A small hand-worked toy arm turns on an upright post. This part stands loose on the table, carries the post and keeps the arm from tipping.

Datum: middle of the top face, x right, y rearward, angles anticlockwise from x.

- Post: 6 mm diameter, fixed upright at (-13.5, 5).
- Moving arm with load: 2 N, its centre of gravity 170 mm from the post. It swings from 37 degrees left of straight ahead (-y) to 53 degrees right.
- A 4.75 mm pin under the arm reaches 4 mm below the top face, 35.8 mm from the post. It must move freely from -65.4 to 24.6 degrees and be stopped at both ends.
- A cylinder stand at (74, 83) has a tenon 20 x 3 mm, 5.5 deep, lying at 54 degrees.
- Room: 200 x 250 mm.
- 20,000 a year, indoors.

Weight and footprint keep the arm upright, so a cheap, dense board suits: MDF, 175 x 219 x 9 mm. At 0.74 g/cm³ it weighs 255 g.

The worst case is straight ahead. The arm's weight then acts 55 mm beyond the front edge and tips with 0.11 N m. The board resists with 2.5 N x 0.11 m = 0.27 N m.

The blank is sawn from strip and a router does the rest from the top face. The post's hole is 6.1 mm and goes right through, so the glue has the full 9 mm. The pin runs in an arc-shaped groove 5.8 mm wide, with 0.5 mm free on each side, and the groove's ends are the stops. It is 6 mm deep, which leaves 2 mm under the pin and 3 mm of board.

The stand's mortise is also 6 mm deep. Its ends are round, as the cutter leaves them, and lie beyond the tenon's square corners.

The part in build123d (millimetres):

```python
"""Base. The origin is in the middle of the underside; the brief's datum, the top face, is at z = 9."""

from math import atan2, degrees, hypot
from build123d import *

SLOT = 3.2  # glued slot for one sheet
DOWEL = 4.75
SLEW = -17
SLEW_RANGE = [-20, 70]
BASE_W, BASE_L, BASE_T = 175, 219, 9
AXIS_X, AXIS_Y = -13.5, 5
POST_GLUE_HOLE = 6.1
CRANK_X = 31.5
CRANK_Y = -17
GROOVE_W, GROOVE_DEPTH = 5.8, 6  # for the foot of the pin under the arm
STAND_X = 74
STAND_Y = 83
STAND_YAW = -36
STAND_TENON_L = 20
STAND_MORTISE_DEPTH = 6


def at(x, y, angle=0):
    return Location((x, y), angle)


crank_r = hypot(CRANK_X, CRANK_Y)
spare = degrees((GROOVE_W - DOWEL) / 2 / crank_r)
first, last = (degrees(atan2(CRANK_Y, CRANK_X)) + SLEW + end for end in SLEW_RANGE)
with BuildPart() as base:
    with BuildSketch():
        Rectangle(BASE_W, BASE_L)
    extrude(amount=BASE_T)
    with Locations((AXIS_X, AXIS_Y, BASE_T)):
        Hole(POST_GLUE_HOLE / 2)
    with BuildSketch(Plane.XY.offset(BASE_T)):
        with Locations(at(STAND_X, STAND_Y, 90 + STAND_YAW)):
            SlotCenterToCenter(STAND_TENON_L, SLOT)
    extrude(amount=-STAND_MORTISE_DEPTH, mode=Mode.SUBTRACT)
    with BuildSketch(Plane.XY.offset(BASE_T)):
        with BuildLine():
            swing = CenterArc((AXIS_X, AXIS_Y), crank_r, first + spare, last - first - 2 * spare)
        SlotArc(swing, GROOVE_W)
    extrude(amount=-GROOVE_DEPTH, mode=Mode.SUBTRACT)

result = base.part
```
